This panel joins one side of a toy crane's tower to two feet, and gives the base its look. Two per crane, 40,000 a year.

Datum: the middle of the row of holes against the tower.
- Tower: two horizontal snap pins at ±24 mm. The tower's face is 4.1 mm behind the datum.
- Feet: two vertical snap pins come up from below at ±56 mm, 24 mm outward. They grip a member centred 8 mm below the datum. They also pass through a beam whose top is 12.1 mm below it.
- Pins are 4.92 mm, with 5.5 mm barbs and 5.9 mm collars 0.8 mm deep.

Beam and panel are separate mouldings, and their 112 mm spacing may differ by 0.23 mm.

Stay inside the tyres, which reach ±84 mm sideways and 52 mm outward. When the crane is about to tip, the two feet together push up with 9 N at the tyres' outer edge, 49.5 mm outward. Children will want spare pin holes on the 8 mm grid.

A curved cover that also carries feet suits a thin ABS shell, injection moulded. The skin is 1.6 mm, and the parting follows its edge. A single slide draws all the horizontal holes, toward the tower. So they widen one way only, from 4.90 mm at the inner end to 4.97 mm at the end toward the tower. With 4.90 mm in the middle and 4.97 mm at both ends, the slide's pins would drag 0.03 mm a side through the waist.

The tower side is a rail with eleven holes on the 8 mm grid. The pins at ±24 mm use two, and the rest are spare, as are two holes in a lug at each end.

At worst the feet push up 49.5 mm outside the row of tower pins: 9 N x 49.5 mm = 0.45 N m. Four ribs run outward from the rail under the skin to carry this. Bosses round the foot holes tie them to the skin.

One foot hole is round and places the panel. The other is a slot, 0.3 mm longer each way, which covers the 0.23 mm of scatter. Its width stays at pin size, so barbs laid across it still catch.

Inside corners have 0.7 mm radii at rail, lugs and bosses, and 0.4 mm at the ribs, where they meet the skin. The upright corners between ribs and rail have 0.4 mm too, because the feet's load passes there and would crack a sharp corner first. Behind each horizontal hole, the room for the 5.5 mm barbs is 6.0 mm across, so that it doesn't cut into these radii.

The part in CadQuery (millimetres):

```python
"""Base panel. The origin lies in the middle hole of the rail that is pinned to the tower."""

import math
import cadquery as cq

M = 8  # hole pitch
BEAM_T = 7.8
HOLE = 4.9
CBORE, CBORE_H = 6.2, 0.8
POCKET_L, POCKET_W, HOLE_RING = 2.8, 5.4, 6.9
DRAFT = 0.6
LEAN = math.tan(math.radians(DRAFT))
ROOT_R, RIB_R = 0.7, 0.4  # inside corners of the larger mouldings: at walls and bosses, and at ribs
PANEL_TIP, PANEL_WALL, PANEL_STEP = 81, 1.6, 0.5
PANEL_HOLES = [(k, 0) for k in range(-5, 6)] + [(k, 1) for k in (-9, -8, 8, 9)]  # in pitches
FOOT_FLOAT = 0.3  # one foot hole of a panel is a slot, longer by this each way, for the scatter of panel and sill beam
FOOT_X = 7
UP = (True, True, False)


def level(z):
    return cq.Workplane("XY", origin=(0, 0, z))


def turned(*points):
    """A round part about z, from its half section in (r, z)."""
    return cq.Workplane("XZ").polyline(points).close().revolve(360, (0, 0, 0), (0, 1, 0))


def copies(part, points):
    """The part at each of the points."""
    return cq.Workplane("XY").pushPoints(points).eachpoint(lambda place: part.val().moved(place))


def join(body, part, radius):
    """The body with a part added, and a radius along the new edges where the two meet."""
    old = cq.Compound.makeCompound(body.edges().vals() + part.edges().vals())

    def is_new(edge):
        return cq.Vertex.makeVertex(*edge.positionAt(0.5).toTuple()).distance(old) > 0.001

    return body.union(part).edges().filter(is_new).fillet(radius)


def post(d, start, end, grow=-1):
    """A round boss or core pin, d across at z = start, that narrows (or grows) by the draft toward z = end."""
    return turned((0, start), (d / 2, start), (d / 2 + grow * LEAN * abs(end - start), end), (0, end))


def pin_hole(length=BEAM_T):
    """The kit's pin hole along z, counterbored at both ends for collars and barbs."""
    land = length / 2 - CBORE_H
    half = [(HOLE / 2 + land * LEAN, land), (CBORE / 2, land), (CBORE / 2 + LEAN, land + 1), (0, land + 1)]
    return turned(*[(r, -z) for r, z in reversed(half)], (HOLE / 2, 0), *half)


def slide_hole():
    """A pin hole along z that a slide draws toward +z, where the collar lies. The barbs' room at -z clears the radii between ribs and rail."""
    land, room = BEAM_T / 2 - CBORE_H, CBORE / 2 - 0.1
    return turned((0, -land - 1), (room + LEAN, -land - 1), (room, -land), (HOLE / 2, -land),
                  (HOLE / 2 + land * LEAN, land), (CBORE / 2, land), (CBORE / 2 + LEAN, land + 1), (0, land + 1))


def pocket(depth):
    """The coring between a hole at x = -M/2 and the next."""
    between = (
        cq.Sketch()
        .rect(POCKET_L, POCKET_W)
        .push([(-M / 2, 0), (M / 2, 0)])
        .circle(HOLE_RING / 2, mode="s")
        .clean()
    )
    mouth = level(-BEAM_T / 2).rect(M, POCKET_W).extrude(CBORE_H, taper=DRAFT)
    return level(-BEAM_T / 2).placeSketch(between).extrude(depth, taper=DRAFT).union(mouth)


def panel_body(inset=0):
    """The base panel's outside (or, inset, its hollow): flat on top, curved down to the sill."""
    top, edge, sill, crest = BEAM_T / 2 - inset, 3 * M + BEAM_T / 2 - inset, -M - BEAM_T / 2, 11
    return (
        cq.Workplane("YZ", origin=(-PANEL_TIP - 1, 0, 0))
        .moveTo(crest, top)
        .lineTo(-M, top)
        .lineTo(-M, sill - inset)
        .lineTo(edge, sill - inset)
        .lineTo(edge - 0.1, sill + 3)
        .spline([(crest, top)], tangents=[(-0.03, 1), (-1, 0)], includeCurrent=True)
        .close()
        .extrude(2 * (PANEL_TIP + 1))
    )


def panel_plan():
    rail, edge = 5.5 * M, 3 * M + BEAM_T / 2 + 1
    half = [(rail, -BEAM_T / 2), (rail + 6, 4), (PANEL_TIP - 2, 4), (PANEL_TIP, 10), (69, 24), (FOOT_X * M + 4, edge)]
    outline = half + [(-x, y) for x, y in reversed(half)]
    return level(-2 * M).polyline(outline).close().extrude(3 * M, taper=DRAFT)


sill, inner, ceiling = -M - BEAM_T / 2, BEAM_T / 2 - CBORE_H, BEAM_T / 2 - PANEL_WALL
feet = [(side * FOOT_X * M, 3 * M) for side in (1, -1)]
in_skin = BEAM_T / 2 - 1

bosses = panel_body(PANEL_WALL / 2).intersect(copies(post(CBORE + 2, sill, BEAM_T / 2, grow=1), feet))

ribs = panel_body(PANEL_WALL / 2).intersect(  # they run out of the rail
    level(BEAM_T / 2)
    .pushPoints([(x * M, 1.5 * M + 2) for x in (-5.5, -0.5, 0.5, 5.5)])
    .rect(1.4, 3 * M)
    .extrude(-BEAM_T, taper=DRAFT)
)

rail = join(
    level(ceiling).box(12 * M, M + 2, PANEL_WALL / 2, centered=UP),  # its share of the skin
    level(in_skin)
    .moveTo(0, 0.1 - CBORE_H / 2)
    .rect(11 * M - 0.4, BEAM_T - CBORE_H - 0.2)
    .extrude(-(BEAM_T - 1), taper=DRAFT),
    ROOT_R,
)

# welds round the upright corners between ribs and rail, and start just inside both
corners = [(0.5 * M - 0.7, inner, -1, 1), (0.5 * M + 0.7, inner, 1, 1), (5.5 * M - 0.7, inner, -1, 1), (5.5 * M - 0.2, 2, 1, -1)]  # place, and the way each opens
corners += [(-x, y, -u, v) for x, y, u, v in corners]
welds = (
    level(-BEAM_T / 2)
    .pushPoints([(x, y) for x, y, u, v in corners])
    .box(1.6 * RIB_R, 1.6 * RIB_R, BEAM_T - 1, centered=UP)
    .cut(copies(
        post(2 * RIB_R, BEAM_T / 2, -M / 2, grow=1),
        [(x + u * (RIB_R - 0.02), y + v * (RIB_R - 0.02)) for x, y, u, v in corners],
    ))
)

# a shallow step round each vent, and one along the sill between them
surrounds = cq.Sketch().push([(-3 * M, 25), (3 * M, 25)]).rect(3.5 * M, 2 * M).reset().vertices().fillet(2)
scoops = (
    level(BEAM_T / 2)
    .placeSketch(surrounds)
    .extrude(-3 * M, taper=DRAFT)
    .union(level(BEAM_T / 2).moveTo(0, 31).rect(6 * M, M).extrude(-3 * M, taper=DRAFT))
    .cut(panel_body(PANEL_STEP))
)

panel = panel_body().cut(panel_body(PANEL_WALL))
panel = join(panel, bosses, ROOT_R)
lug_h = BEAM_T - 1
lug = (
    cq.Workplane(cq.Plane((0, 0, in_skin), (1, 0, 0), (0, 0, -1)))
    .rect(2 * M - 0.4, 2 * inner)
    .workplane(offset=lug_h)
    .rect(2 * M - 0.4 - 2 * lug_h * LEAN, 2 * inner - 2 * lug_h * LEAN)
    .loft()
)
panel = join(panel, copies(lug, [(-8.5 * M, M), (8.5 * M, M)]), ROOT_R)  # a lug at each end
panel = join(panel, ribs, RIB_R)
panel = panel.union(rail).union(welds).cut(scoops).intersect(panel_plan())

# the two vents, and three slots beside the rail
vents = cq.Sketch().push([(-3 * M, 22), (3 * M, 22)]).rect(3 * M, 6).reset().vertices().fillet(1.5)
panel = panel.cut(level(BEAM_T / 2).placeSketch(vents).extrude(-2 * M, taper=DRAFT))
panel = panel.cut(
    level(BEAM_T / 2)
    .pushPoints([(-6 * M, M), (0, M), (6 * M, M)])
    .slot2D(6, 4)
    .extrude(-2 * M, taper=DRAFT)
)

cross_hole = slide_hole().rotate((0, 0, 0), (1, 0, 0), 90)  # its wide end faces the tower
panel = panel.cut(copies(cross_hole, [(x * M, y * M) for x, y in PANEL_HOLES]))
coring = pocket(depth=5).rotate((0, 0, 0), (1, 0, 0), -90)
panel = panel.cut(copies(coring, [((k + 0.5) * M, 0) for k in range(-5, 5)]))

# the barbs of the foot's snap pin lie across this slot, and catch on its flanks
panel = panel.cut(
    cq.Workplane("XY", origin=(*feet[0], -M))
    .slot2D(2 * FOOT_FLOAT + HOLE + 0.01, HOLE + 0.01)
    .extrude(BEAM_T / 2, both=True, taper=-DRAFT)
)
panel = panel.cut(copies(pin_hole().translate((0, 0, -M)), feet))
panel = panel.cut(copies(post(CBORE + 0.02, inner, 2 * M, grow=1).translate((0, 0, -M)), feet))

result = panel
```
